This lever carries the right drive wheel and the castor behind it, and lets them rock under an indoor robot. Datum: wheel axis at the lever's inner face; x forward, y up, z outward.

- Two 6001 bearings (12 × 28 × 8) sit side by side, ending at z 34. The axle's 20 mm collar runs from z 1 to 16; its set screw at z 8 is reached from below.
- The gearmotor's plate lies on z 0, with M4 screws at x ±24, y ±7.
- Pivot: 10 mm pin at x −80, y −25, in flanged bushes of 12 mm outside.
- The castor's M10 stem, 14 long, points up at x −160, z 17; its shoulder seats at y 9.
- The base plate's underside is at y 30 and must stop the lever at 4° wheel down and 7° wheel up.

Worst wheel load is 150 N. We need 30 a year.

Bearings, pivot and castor must stay true to each other, so I mill one piece of 6061 from two sides and bore the seats; a third set-up, from below, drills the castor's thread and the key's hole. At 30 a year a casting pattern would not pay.

The width is 34 mm: 16 for the bearings and 18 for the collar. The bore behind the bearings is 24 mm, which leaves the outer rings a 2 mm shoulder. Two M4 threads in the outer face take washers that keep the rings in.

The top is cut in two slopes, at the 4° and 7° limits, so the lever lands flat on the plate and needs no separate stops. Round the pivot at least 6 mm of wall is left. There 150 N × 80 mm = 12 N m gives about 4 MPa, so stiffness and thread length set the shape, not strength. At the tail some 15 mm of metal takes the castor's thread. A 6 mm hole from below lets a key reach the axle's set screw.

The model, in build123d:

```python
"""Right rocker."""

import functools
import math
from collections import namedtuple
from build123d import *

Y = Vector(0, 1, 0)
Z = Vector(0, 0, 1)
SIDES = (1, -1)
CUT = Mode.SUBTRACT
Holes = namedtuple("Holes", "d depth way points kind", defaults=("plain",))  # kind: plain, tap (through) or blind (tapped)
PITCH = {2: 0.4, 2.5: 0.45, 3: 0.5, 4: 0.7, 5: 0.8, 6: 1, 10: 1.5}


def square(a, b):
    return [(i * a, j * b) for i in SIDES for j in SIDES]


def level(points, z):
    return [(x, y, z) for x, y in points]


B6001 = (12, 28, 8)
SEAT_PRESS = 0.02
WHEEL_D = 150
AXLE_Z = WHEEL_D / 2
BLOCK_L = 34
BLOCK_W = 62
BLOCK_LOW = 20
SET_SCREW_AT = 8
PLATE_Z = 105
PIVOT_Y = 80
PIVOT_Z = 50
PIVOT_BOSS = 12
ROCKER_SEAT = 84
ROCK = (-4, 7)  # wheel down and up, as far as a bevelled sill of 15 under any one wheel needs; at both ends the rocker meets the base plate
BUSH = (10, 12, 10)
REAR_CASTOR_Y = 160
CASTOR_STEM = 10


def rods(d, length, way, points, mode=Mode.ADD):
    with Locations(*(Plane(p, z_dir=way) for p in points)):
        Cylinder(d / 2, length, align=(Align.CENTER, Align.CENTER, Align.MIN), mode=mode)


def drilled(pattern):
    """How deep the drill goes at its full diameter."""
    return pattern.depth + (3 * PITCH[pattern.d] if pattern.kind == "blind" else 0)


def drill(*patterns):
    for h in patterns:
        rods(h.d, h.depth, h.way, h.points, CUT)
        if h.kind == "blind":
            rods(h.d - PITCH[h.d], drilled(h), h.way, h.points, CUT)


def outline(corners):
    """A closed polygon of (u, v) or (u, v, corner radius)."""
    with BuildSketch(mode=Mode.PRIVATE) as sketch:
        points = [c[:2] for c in corners]
        turning = sum(a[0] * b[1] - b[0] * a[1] for a, b in zip(points, points[1:] + points[:1]))
        Polygon(*(points if turning > 0 else points[::-1]), align=None)
        for u, v, *r in corners:
            if r and r[0]:
                fillet(sketch.vertices().sort_by_distance((u, v, 0))[0], r[0])
    return sketch.sketch


def prism(sketch, plane, depth, mode=Mode.ADD):
    extrude(plane * sketch, depth, dir=plane.z_dir, mode=mode)


def turned(profile, mode=Mode.ADD):
    """Revolves corners (radius, z) about z."""
    revolve(Plane.XZ * outline(profile), Axis.Z, mode=mode)


SEAT_AT = BLOCK_L - 2 * B6001[2]
FLANGE_SCREWS = square(24, 7)
BLOCK_FLANGE = Holes(4, 9, Z, level(FLANGE_SCREWS, 0), "blind")
BLOCK_KEEPERS = Holes(4, 7, -Z, [(s * 17.2, 0, BLOCK_L) for s in SIDES], "blind")
PIVOT = (PIVOT_Y, PIVOT_Z - AXLE_Z)
BLOCK_ACCESS = Holes(6, 15, Y, [(0, -BLOCK_LOW, SET_SCREW_AT)])
BLOCK_BORE = 24


def rocker_top(x, angle):
    """The point of the rocker's top that lies on the base plate when it has rocked so far."""
    return x, PIVOT[1] + (PLATE_Z - PIVOT_Z) / math.cos(math.radians(angle)) + (x - PIVOT[0]) * math.tan(math.radians(angle))


def castor_thread(side):
    return Holes(CASTOR_STEM, 17, Y, [(side * REAR_CASTOR_Y, ROCKER_SEAT - AXLE_Z, BLOCK_L / 2)], "tap")


@functools.cache
def make_left_rocker():
    (x, y), nose, tail, shelf, (down, up) = PIVOT, BLOCK_W / 2, REAR_CASTOR_Y + 16, ROCKER_SEAT - AXLE_Z, ROCK
    under = [(-nose, -BLOCK_LOW, 8), (x - 35, -BLOCK_LOW, 20), (x - 7, y - PIVOT_BOSS, 12), (x + 7, y - PIVOT_BOSS, 12), (tail - 42, shelf, 12), (tail, shelf, 3)]
    over = [(*rocker_top(tail, down), 3), (*rocker_top(tail - 54, down), 8), (x + 6, y + PIVOT_BOSS, 12), (nose + 3, -4, 12), (*rocker_top(nose - 3, up), 6), (*rocker_top(-nose, up), 6)]
    with BuildPart() as part:
        prism(outline([*under, *over]), Plane.XY, BLOCK_L)
        seat = (B6001[1] - SEAT_PRESS) / 2
        turned([(0, 0), (BLOCK_BORE / 2, 0), (BLOCK_BORE / 2, SEAT_AT), (seat, SEAT_AT), (seat, BLOCK_L - 0.4), (seat + 0.4, BLOCK_L), (0, BLOCK_L)], CUT)
        drill(Holes(BUSH[1] - SEAT_PRESS, BLOCK_L, Z, [(x, y, 0)]))
        chamfer([e for e in part.edges().filter_by(GeomType.CIRCLE) if math.dist(tuple(e.arc_center)[:2], PIVOT) < 0.01], 0.4)
        drill(BLOCK_FLANGE, BLOCK_KEEPERS, BLOCK_ACCESS, castor_thread(1))
    return part.part


shape = make_left_rocker()

with BuildPart() as part:
    add(shape.mirror(Plane.YZ))

result = part.part
```
